Design the housing that holds an instrument's emergency stop, display and lamps on its front. x and z are measured from the housing's middle, y forward from the cabinet's face, on which it stands.
- Stop switch: sits in a round dish at x 0, z -56. The dish's body is 72 mm across, its rim 78 x 2 mm and flush with the housing's front. The dish is glued in. A push of 30 N acts on it.
- Circuit board: 84 x 102 mm, centred on z 56, front face at y 12, M3 screws at x ±14, z 13 and 93.
- Display on the board: 74 x 23 mm at z 37, its face at y 21.5. Its body behind the face is 80 x 36 mm and reaches y 17.5.
- Three 8 mm lamps: x -30, z 74.5, 87.5 and 100.5, tips at y 23.
- Four M4 screws come from inside the cabinet at x ±28, z -103 and -4, and reach y 7 at most.
- Cables enter from behind.
- Wiped with 70% ethanol; 200 a year.

At 200 a year an injection mould is hard to pay back, so the pod is polyurethane cast in an aluminium tool. Outside and inside have 1° of draft to release it.

It is a shell of 104 x 230 mm with 4 mm walls, open at the back for the cables. Its depth of 22 mm puts the display 0.5 mm behind the front and lets the lamps stand out by 1 mm. The display's window is 75 x 24 mm and the lamp holes are 8.4 mm, so both have a little play.

The dish drops into a 72.4 mm opening, and its rim into a recess 2 mm deep. The ledge left under the rim is 2 mm thick. A 30 N push shears it with 30 / (π x 78.4 x 2) = 0.06 MPa.

Four bosses run back to the cabinet's face and four shorter ones end at y 12 under the board. They hold cast-in threaded inserts, since screws would wear threads in the casting.

CAD program (FreeCAD, mm):

```python
"""Pod.

The origin is on the bench, under the middle of the cabinet's front, and y runs back into the cabinet.
The brief's x, y, z are 169 + x, -y, 547 + z here.
"""

import FreeCAD as App
import Part
from FreeCAD import Vector
from math import cos, radians, sin, tan

Y = Vector(0, 1, 0)


def pm(half, middle=0):
    return middle - half, middle + half


def grid(us, vs):
    return [(u, v) for u in us for v in vs]


DRAFT = 1
POD_X, POD_Z, POD_W, POD_H, POD_D, POD_R, POD_WALL = 169, 547, 104, 230, 22, 20, 4
LAMPS = grid([POD_X - 30], [647.5, 634.5, 621.5])
DISPLAY_Z, DISPLAY_W, DISPLAY_H = 584, 75, 24
STOP_Z = 491
DISH_D = 78
POD_BOARD_Y = -12
POD_SCREWS = grid(pm(28, POD_X), (444, 543))
POD_BOARD_SCREWS = grid(pm(14, POD_X), (560, 640))


def rect(us, vs, r, y):
    """A rounded rectangle in x and z, at the given y."""
    (u0, u1), (v0, v1) = us, vs
    corners = [(u1 - r, v1 - r, 0), (u0 + r, v1 - r, 90), (u0 + r, v0 + r, 180), (u1 - r, v0 + r, 270)]
    arcs = []
    for u, v, start in corners:
        angles = [radians(start + turn) for turn in (0, 45, 90)]
        arcs.append(Part.Arc(*[Vector(u + r * cos(a), y, v + r * sin(a)) for a in angles]))
    edges = []
    for arc, following in zip(arcs, arcs[1:] + arcs[:1]):
        edges.append(arc.toShape())
        edges.append(Part.LineSegment(arc.EndPoint, following.StartPoint).toShape())
    return Part.Wire(edges)


def slab(us, vs, r, thick):
    """A drafted slab from y = 0 toward the front."""
    inset = thick * tan(radians(DRAFT))
    back = rect(us, vs, r, 0)
    face = rect((us[0] + inset, us[1] - inset), (vs[0] + inset, vs[1] - inset), r - inset, -thick)
    return Part.makeLoft([back, face], True, True)


def bosses(spots, y, d, long):
    top = d / 2 - long * tan(radians(DRAFT))
    return [Part.makeCone(d / 2, top, long, Vector(x, y, z), Y) for x, z in spots]


def holes(spots, y, d, depth):
    """Holes from y toward the front."""
    return [Part.makeCylinder(d / 2, depth, Vector(x, y, z), -Y) for x, z in spots]


def make_pod():
    p = slab(pm(POD_W / 2, POD_X), pm(POD_H / 2, POD_Z), POD_R, POD_D)
    p = p.makeFillet(2, [e for e in p.Edges if e.CenterOfMass.y < -POD_D + 0.01])
    p = p.cut(slab(pm(POD_W / 2 - POD_WALL, POD_X), pm(POD_H / 2 - POD_WALL, POD_Z), POD_R - POD_WALL, POD_D - POD_WALL))

    p = p.multiFuse(
        bosses(POD_SCREWS, POD_WALL - POD_D, 11, POD_D - POD_WALL)
        + bosses(POD_BOARD_SCREWS, POD_WALL - POD_D, 8.5, POD_D - POD_WALL + POD_BOARD_Y)
    ).removeSplitter()

    cuts = holes(POD_SCREWS, 0, 5, 8)
    cuts += holes(POD_BOARD_SCREWS, POD_BOARD_Y, 4, 5)
    cuts += holes(LAMPS, 0, 8.4, POD_D)
    cuts.append(Part.makeBox(DISPLAY_W, POD_D, DISPLAY_H, Vector(POD_X - DISPLAY_W / 2, -POD_D, DISPLAY_Z - DISPLAY_H / 2)))
    stop = Vector(POD_X, -POD_D, STOP_Z)
    cuts.append(Part.makeCylinder(DISH_D / 2 - 2.8, POD_D, stop, Y))
    cuts.append(Part.makeCylinder(DISH_D / 2 + 0.2, 2, stop, Y))
    for tool in cuts:
        p = p.cut(tool)
    return p.removeSplitter()


result = make_pod()
Part.show(result)
```
